On a welding robot's wire feeder, a live brass block brings in the current: up to 36 V and 350 A. It is mounted on the feeder's aluminium frame, which must not become live, so something must keep the two apart.

Origin: the welding wire's line where it leaves the frame's flat face; y left, z up.
- Frame face: y −30 to 18, z −76 to 24.
- Block: y −30 to 14, z −23 to 14, drawn toward the frame by two M5 screws at y ±8, z −16.
- The screws run in insulating bushes of 6.9 mm, which begin 0.5 mm ahead of the frame.
- The 1.2 mm wire passes at the origin.
- The block gets warm, and metallic dust settles on everything.
- Yearly need: 1,500.

The voltage is low, so the danger is not breakdown through the material but dust bridging the edge. The piece must also stay hard under screw pressure while warm; a soft plastic would creep and let the block work loose on the frame. Phenolic laminate does both, and a flat plate is simply routed from sheet and drilled. A laser would char the edges and the walls of the holes, and char conducts.

It is 3 mm thick and stands out 2 mm all round the block, which makes it 48 x 41 mm. From the block's edge to the frame, a path over the surface is then at least 2 + 3 = 5 mm. At the holes for screws and wire, which the block covers, it is the plate's 3 mm.

Two 7.2 mm holes let the bushes reach into the plate, so no bare screw faces the block. A 4 mm hole gives the wire room. The screws that hold the block clamp the plate too, so it needs no fixing of its own.

The part in CadQuery (millimetres):

```python
"""Block insulator. Stands out all round the power block."""

import cadquery as cq

CLEARANCE = 0.2  # on the diameter, round the bushes
BLOCK_REAR, BLOCK_RIGHT, BLOCK_LEFT, BLOCK_LOW, BLOCK_HIGH = 3, -30, 14, -23, 14
BUSH = 7  # a plate and two bushes insulate the power block from the feeder
POWER_BLOCK_SCREWS = [(y, -16) for y in (-8, 8)]
LINER = 4
MARGIN = 2  # beyond the power block, all round

result = (
    cq.Workplane("YZ")
    .center((BLOCK_RIGHT + BLOCK_LEFT) / 2, (BLOCK_LOW + BLOCK_HIGH) / 2)
    .rect(BLOCK_LEFT - BLOCK_RIGHT + 2 * MARGIN, BLOCK_HIGH - BLOCK_LOW + 2 * MARGIN)
    .extrude(BLOCK_REAR)
    .edges("|X")
    .fillet(1 + MARGIN)
    .faces(">X")
    .workplane(origin=(0, 0, 0))
    .pushPoints(POWER_BLOCK_SCREWS)
    .hole(BUSH + CLEARANCE)
    .faces(">X")
    .workplane(origin=(0, 0, 0))
    .hole(LINER)
)
```
